In two joints of a robot arm, an off-centre motor pinion has to turn the hollow input shaft of a reducer, while cables pass through the middle. This part takes the torque from pinion to shaft. All heights count from the shaft's flange face. The shaft has a ground pilot of 77.96 mm, 20 mm high, and a 104 mm flange with six M5 threads on a 92 mm circle. The pinion has 27 teeth, module 1.5, 20°; its axis is 111 mm away and its teeth run from 1 mm below the face to 19 mm above. The chamber is 190 mm across and closes 20 mm above the face. Peak torque is 167 N m at up to 1,000 rpm, in grease. We need 1,000 a year and have no gear grinder.

The centre distance fixes the teeth: 2 × 111 / 1.5 − 27 = 121. That gives 184.5 mm over the tips, 2.75 mm clear of the chamber all round. At peak the teeth carry 167 / 0.0908 = 1.84 kN, so I choose 16MnCr5, turned, hobbed and case-hardened. The flanks are ground outside, and 0.025 mm comes off each tooth for backlash.

The rim is 16 mm wide and stays inside the pinion's teeth. Between rim and bore an 8 mm web is enough and saves inertia. It also sinks the 5 mm screw heads below the rim, away from the chamber's end.

The 78 mm bore is ground to sit on the pilot, with a 0.5 mm lead-in. Six M5 screws clamp the web; at 7 kN each and friction 0.15 they hold 6 × 7,000 × 0.15 × 0.046 = 290 N m, so they aren't loaded in shear.

The part in build123d (millimetres):

```python
"""Large centre gear."""

import functools
import math
from collections import namedtuple
from build123d import *

def up(z):
    return Pos(0, 0, z)


def ring_of(pcd, count, start=0.0):
    return tuple((pcd / 2 * math.cos(a), pcd / 2 * math.sin(a)) for a in (math.radians(start + 360 * k / count) for k in range(count)))


HERE = Location()
FLIP = Rot(180, 0, 0)
PITCH = {3: 0.5, 4: 0.7, 5: 0.8, 6: 1, 8: 1.25, 10: 1.5, 12: 1.75, 16: 2}
CLEARANCE = {3: 3.4, 4: 4.5, 5: 5.5, 6: 6.6, 8: 9, 10: 11, 12: 13.5, 16: 18}
CAP_HEAD = {3: 5.5, 4: 7, 5: 8.5, 6: 10, 8: 13, 10: 16, 12: 18, 16: 24}  # ISO 4762
LEAD_IN = 0.5
Bolts = namedtuple("Bolts", "at spots d length grip sink", defaults=(0,))
Holes = namedtuple("Holes", "at spots d depth thread kind fine", defaults=(0, "drill", 0))


def pitch_of(holes):
    return holes.fine or PITCH.get(holes.d, 0)


def cleared(b, frame=HERE, from_joint=False):
    if from_joint:
        return [Holes(frame * b.at * FLIP, flipped(b.spots), CLEARANCE[b.d], b.grip)]
    top = frame * b.at * up(b.grip + b.sink)
    return [Holes(top, b.spots, CAP_HEAD[b.d] + 1, b.sink, 0, "flat")] * bool(b.sink) + [Holes(top * up(-b.sink), b.spots, CLEARANCE[b.d], b.grip)]


def flipped(spots):
    """The spots as seen from the other face."""
    return [(x, -y) for x, y in spots]


Motor = namedtuple("Motor", "square flange stator brake encoder pilot pilot_h pcd screw screw_l shaft collar reach key end o_ring")
BIG_MOTOR = Motor(130, 15, 146, 38, 34, 110, 4, 145, 8, 25, 19, 8, 46, (6, 28), 6, (115, 2))
Drive = namedtuple("Drive", "flange body carrier teeth ratio motor case_bolts carrier_bolts washer")
CASE_FACE = 58
WHEEL_W = 16
WHEEL_WEB = 8
WHEEL_BORE = 78
LARGE = Drive(250, 208, 172, 121, 27, BIG_MOTOR, Bolts(up(CASE_FACE) * FLIP, ring_of(230, 12, 15), 10, 40, 22), Bolts(FLIP, ring_of(144, 12, 15), 12, 50, 24), (13, 24, 2.5))
MAIN_MODULE = 1.5
BACKLASH = 0.025
WHEEL_BOLTS = Bolts(HERE, ring_of(92, 6), 5, 16, WHEEL_WEB)


def broken(profile):
    """The corners of a profile; a third number breaks that corner with a chamfer."""
    points = []
    for k, corner in enumerate(profile):
        here = Vector(corner[:2])
        sides = [here + (Vector(other[:2]) - here).normalized() * corner[2] for other in (profile[k - 1], profile[(k + 1) % len(profile)])] if len(corner) > 2 else [here]
        points += [(p.X, p.Y) for p in sides]
    return points


def turned(*profile):
    """A profile of (radius, z) revolved about z."""
    with BuildPart() as part:
        with BuildSketch(Plane.XZ):
            with BuildLine():
                Polyline(*broken(profile), close=True)
            make_face()
        revolve(axis=Axis.Z)
    return part.part


def pad(w, h, r, z0, z1, draft=0):
    """A rounded block, w by h at z0, that narrows toward z1."""
    with BuildPart() as part:
        with BuildSketch(Plane.XY.offset(z0)):
            RectangleRounded(w, h, r)
        extrude(amount=z1 - z0, taper=draft)
    return part.part


def cutters(cuts):
    """The solids that a list of machined features takes away."""
    solids = []
    for cut in cuts:
        if isinstance(cut, Holes):
            r, core = cut.d / 2, (cut.d - pitch_of(cut)) / 2
            step = [(r, -cut.thread), (core, -cut.thread), (core, -cut.depth)] if 0 < cut.thread < cut.depth else [(r, -cut.depth)]
            hole = turned((0, 0), (r, 0), *step, (0, -cut.depth))
            solids += [cut.at * Pos(x, y) * hole for x, y in cut.spots]
        elif cut.w > 2 * cut.r or cut.h > 2 * cut.r:
            solids.append(cut.at * pad(cut.w, cut.h, cut.r, 0, cut.height))
        else:
            r, i, h = cut.r, cut.island / 2, cut.height
            outer = [(r, h - LEAD_IN), (r + LEAD_IN, h)] if cut.fit and not i else [(r, h)]
            inner = [(i - LEAD_IN, h), (i, h - LEAD_IN)] if cut.fit and i else [(i, h)]
            solids.append(cut.at * turned((i, 0), (r, 0), *outer, *inner))
    return solids


def flank(module, teeth, backlash=BACKLASH):
    """Three points of an involute flank from root to tip: radius, and angle from the tooth's middle."""
    pitch = module * teeth / 2
    base = pitch * math.cos(math.radians(20))
    involute = lambda r: math.tan(a := math.acos(min(base / r, 1))) - a
    half = (math.pi * module / 2 - backlash) / (2 * pitch) + involute(pitch)
    return [(r, half - involute(r)) for r in (pitch - 1.25 * module, pitch, pitch + module)]


def gear_face(module, teeth):
    """A spur gear's outline, with a tooth on +x."""
    polar = lambda r, a: (r * math.cos(a), r * math.sin(a))
    flanks = [[polar(r, 2 * math.pi * k / teeth + side * a) for r, a in flank(module, teeth)[::-side]] for k in range(teeth) for side in (-1, 1)]
    edges = [edge for this, onward in zip(flanks, flanks[1:] + flanks[:1]) for edge in (Edge.make_three_point_arc(*this), Edge.make_line(this[-1], onward[0]))]
    return Face(Wire(edges))


@functools.cache
def make_centre_wheel(drive):
    tip = MAIN_MODULE * (drive.teeth + 2) / 2
    with BuildPart() as wheel:
        extrude(gear_face(MAIN_MODULE, drive.teeth), WHEEL_W, dir=(0, 0, 1))
        add(turned((0, 0), (WHEEL_BORE / 2 + LEAD_IN, 0), (WHEEL_BORE / 2, LEAD_IN), (WHEEL_BORE / 2, WHEEL_WEB), (tip - 16, WHEEL_WEB), (tip - 12, WHEEL_W), (0, WHEEL_W)), mode=Mode.SUBTRACT)
        add(cutters(cleared(WHEEL_BOLTS)), mode=Mode.SUBTRACT)
    return wheel.part


result = make_centre_wheel(LARGE)
```
